A sprung plunger, pushed up from below, locks the sideways swing of a trolley's glass-lifting head. It is bought: M24 x 2 thread, 34 mm long above a 27 mm hexagon, and a 16 mm pin that reaches 45 mm above the hexagon and draws back 12 mm. It screws through a fixed 12 mm steel plate. The plate to be locked is 10 mm thick, and starts 7 mm above the fixed one. Held directly against the fixed plate, the hexagon would sit too high. Design the piece that sets it right and helps to carry 15 kN of side load on the pin. It works outdoors, and 100 are needed a year.

With the hexagon right under the fixed plate, the pin would reach 45 mm up. Drawn back, it would still stand at 33 mm, above the locked plate's top at 29 mm, and so would never let go.

A boss 18 mm long lowers the plunger by that much. Locked, the pin now ends 8 mm inside the 10 mm plate. Drawn back, it stops 4 mm below it.

The boss is sawn from 34 mm round bar in S355, which is 5 mm more than the thread on each side and covers the hexagon's 31 mm corners. It is welded under the plate, then drilled and tapped M24 x 2 together with it. The thread runs on through both without a step, and its 30 mm of grip hold the plunger upright under the side load.

CAD program (build123d, mm):

```python
"""Swing plunger boss."""

import math
from build123d import *

FRONT = (1, 0, 0)
LEFT = (0, 1, 0)
UP = (0, 0, 1)
DOWN = (0, 0, -1)
ON_BASE = (Align.CENTER, Align.CENTER, Align.MIN)
G18, G14 = 9.73, 13.16  # major diameters of the pipe threads G1/8 and G1/4 (ISO 228)
TAP_DRILL = {3: 2.5, 4: 3.3, 5: 4.2, 6: 5, 8: 6.8, 10: 8.5, 16: 14, 20: 18.5, 24: 22, G18: 8.8, G14: 11.8}


def tan(angle):
    return math.tan(math.radians(angle))


def hole(at, along, d, depth, kind="drilled", drilled=0):
    """A drilled, tapped, reamed or bored hole. A blind one is drilled on to the depth `drilled`, and ends in the drill's point."""
    return {"at": at, "along": along, "d": d, "depth": depth, "kind": kind, "drilled": drilled}


def at(x, y, z, axis=UP, across=None):
    """A place whose Z lies along axis, and its X along across."""
    return Location(Plane((x, y, z), x_dir=across or (FRONT if abs(tuple(axis)[0]) < 0.5 else LEFT), z_dir=axis))


PLUNGER_BOSS = 18
SPIN_PLUNGER = {"thread": 20, "pin": 12, "flats": 22, "boss": 28}  # M20x1.5 indexing plunger
SWING_PLUNGER = {"thread": 24, "pin": 16, "flats": 27, "boss": 34}
PLUNGER_BOSS_HOLES, SWING_BOSS_HOLES = ([hole((0, 0, PLUNGER_BOSS), DOWN, plunger["thread"], PLUNGER_BOSS, "tapped")] for plunger in (SPIN_PLUNGER, SWING_PLUNGER))


def drill(holes):
    """Cuts the holes in the part that is being built."""
    for h in holes:
        with Locations(at(*h["at"], h["along"])):
            Cylinder(h["d"] / 2, h["depth"], align=ON_BASE, mode=Mode.SUBTRACT)
            if h["drilled"]:
                core = (TAP_DRILL[h["d"]] if h["kind"] == "tapped" else h["d"]) / 2
                Cylinder(core, h["drilled"], align=ON_BASE, mode=Mode.SUBTRACT)
                with Locations((0, 0, h["drilled"])):
                    Cone(core, 0, core / tan(59), align=ON_BASE, mode=Mode.SUBTRACT)


def rod(d, start, end, place=Location(), mode=Mode.ADD):
    """Adds or cuts a cylinder from start to end along the z of place."""
    with Locations(place * Pos(0, 0, start)):
        Cylinder(d / 2, end - start, align=ON_BASE, mode=mode)


d = SWING_PLUNGER["boss"]
wall = 0
length = PLUNGER_BOSS
holes = SWING_BOSS_HOLES

with BuildPart() as part:
    rod(d, 0, length)
    if wall:
        rod(d - 2 * wall, 0, length, mode=Mode.SUBTRACT)
    drill(holes)

result = part.part
```
